A steel platform frame, 60 mm deep, needs a lengthwise member on its lightly loaded side. From the platform's centre, it lies on the line y = -605 and closes the gap between side members whose inner faces are at x = ±665. Cross members 60 mm wide meet it from both sides at x = 0 and x = 365. An 8 mm fixture plate lies across its top from x = 106 to 466, and a guide bar is held from above by one M6 screw at x = -90.

Fixtures of up to 50 kg may stand anywhere along it, and one pair of cross members may pass 0.35 kN m of bending across it. The platform rides on an indoor machine, and its joints are closed all round. Forty a year are wanted.

With only 50 kg to carry, stiffness of the frame matters more than strength. I use S235 square tube, 60 x 60 x 3, which matches the frame's depth and is sawn to 1,330 mm. The longest bay is 665 mm, so 490 N in its middle gives 81 N m. On 11.7 cm³ that is about 7 MPa, and a thicker wall would only add mass. The cross members' 0.35 kN m passes through the top and bottom walls as 6.1 kN each; beside the vent, on 53 x 3 mm, that is under 40 MPa.

The wall is too thin to tap for the guide bar: M6 would get three turns. A 9 mm hole at x = -90 takes a blind rivet nut instead, set from above.

Both ends are welded shut against the side members. A 7 mm hole in the middle of the underside lets hot gas out during welding. The tube is painted with the finished frame.

The model, in CadQuery:

```python
"""Long tube. Origin: its own middle, which lies at y = -605 from the platform's centre."""

import cadquery as cq

RIVET_HOLE = 9
VENT_D = 7
PLATFORM_L = 1450
TUBE = 60
TUBE_WALL = 3
INSIDE_X = PLATFORM_L / 2 - TUBE
GUIDE_BAR_X = -90


def rounded_bar(width, height, corner, length):
    return (
        cq.Workplane("YZ")
        .rect(width, height)
        .extrude(length / 2, both=True)
        .edges("|X")
        .fillet(corner)
    )


length = 2 * INSIDE_X
corner = 2 * TUBE_WALL
inside = TUBE - 2 * TUBE_WALL

tube = rounded_bar(TUBE, TUBE, corner, length).cut(
    rounded_bar(inside, inside, corner - TUBE_WALL, length)
)

rivet_hole = (
    cq.Workplane("XY", origin=(GUIDE_BAR_X, 0, TUBE / 2))
    .circle(RIVET_HOLE / 2)
    .extrude(-TUBE_WALL)
)
vent = (
    cq.Workplane("XY", origin=(0, 0, -TUBE / 2))
    .circle(VENT_D / 2)
    .extrude(TUBE_WALL)
)

result = tube.cut(rivet_hole).cut(vent)
```
